The upper ends of two leg-link side plates need a cross-piece, 80 a year. It spaces them, backs them up where a clamp presses, and guides the rod that limits the link's length.

Datum: midway between the plates, on their centreline, at the height of their screws. The plates are 36 mm apart, 84 mm wide and end 10 mm above the datum. Each has countersunk M6 holes 22 mm in front and behind. A cam lever pushes on one plate from outside with 2 kN, through two feet 20 mm in front and behind.

An 8 mm rod slides vertically, 32 mm in front. The user must be able to lock it with an M6 hand knob from the front. A driver board stands against a plane 34 mm behind, held by M3 screws 10 mm either side. Eight loose wires go down through the middle.

I mill this from 6061-T6: 36 mm wide between the plates, 76 mm from the plates' front edges to the board's plane, and 20 mm high so that its top is flush with them.

The clamp decides where the metal stays. Its feet press 20 mm in front and behind, so the wire opening is kept between 15 mm in front and 5 mm behind. The block then runs right across behind both feet, and the plate can't bow inward there. The opening is 29 x 20 mm and leaves 3.5 mm walls at the sides.

M6 threads 10 mm deep take the plate screws. The rod runs in an 8.2 mm hole, 4.9 mm clear of the nearest plate screw's tap drill. An M6 thread from the front face meets this hole, so the knob's tip bears straight on the rod.

Two M3 threads, 6 mm deep, hold the board. Even with their drill points they stop 1.5 mm short of the rear M6 holes.

CAD program (OpenSCAD, mm):

```openscad
// Bridge.

$fn = 96;
eps = 0.01;

PITCH = [[3, 0.5], [4, 0.7], [5, 0.8], [6, 1], [8, 1.25], [10, 1.5], [12, 1.75]];  // ISO 261
TAP_DRILL = [[3, 2.5], [4, 3.3], [5, 4.2], [6, 5], [8, 6.8], [10, 8.5]];
DRUM_HALF = 18;
CHEEK_HALF = 42;
BRIDGE_H = 20;
BRIDGE_SCREW_Y = 22;
STOP_ROD_D = 8;
STOP_ROD_Y = -32;
DRIVER_Y = 34;
DRIVER_SCREWS = [[-10, 39], [10, 39], [0, -43]];

// A hole up along z from a face at z = 0.
module bore(d, depth) {
    translate([0, 0, -eps])
        cylinder(d = d, h = depth + eps);
}

// A blind thread, drilled three pitches deeper.
module tapped(d, depth) {
    bore(d, depth);
    bore(lookup(d, TAP_DRILL), depth + 3 * lookup(d, PITCH));
}

module rounded_rectangle(size, r) {
    offset(r = r)
        square([size.x - 2 * r, size.y - 2 * r], center = true);
}

module bridge() {
    difference() {
        translate([-DRUM_HALF, -CHEEK_HALF, -BRIDGE_H / 2])
            cube([2 * DRUM_HALF, CHEEK_HALF + DRIVER_Y, BRIDGE_H]);

        // Window
        translate([0, -5, -BRIDGE_H])
            linear_extrude(2 * BRIDGE_H)
                rounded_rectangle([29, 20], 4.5);

        // Stop rod, and the hole that meets it from the end
        translate([0, STOP_ROD_Y, -BRIDGE_H / 2])
            bore(STOP_ROD_D + 0.2, BRIDGE_H + eps);
        translate([0, -CHEEK_HALF, 0])
            rotate([-90, 0, 0])
                bore(6, CHEEK_HALF + STOP_ROD_Y);

        // Bridge screws
        for (s = [1, -1], y = [-BRIDGE_SCREW_Y, BRIDGE_SCREW_Y])
            translate([s * DRUM_HALF, y, 0])
                rotate([0, -s * 90, 0])
                    tapped(6, 10);

        // Driver screws
        for (i = [0, 1])
            translate([DRIVER_SCREWS[i].x, DRIVER_Y, 0])
                rotate([90, 0, 0])
                    tapped(3, 6);
    }
}

bridge();
```
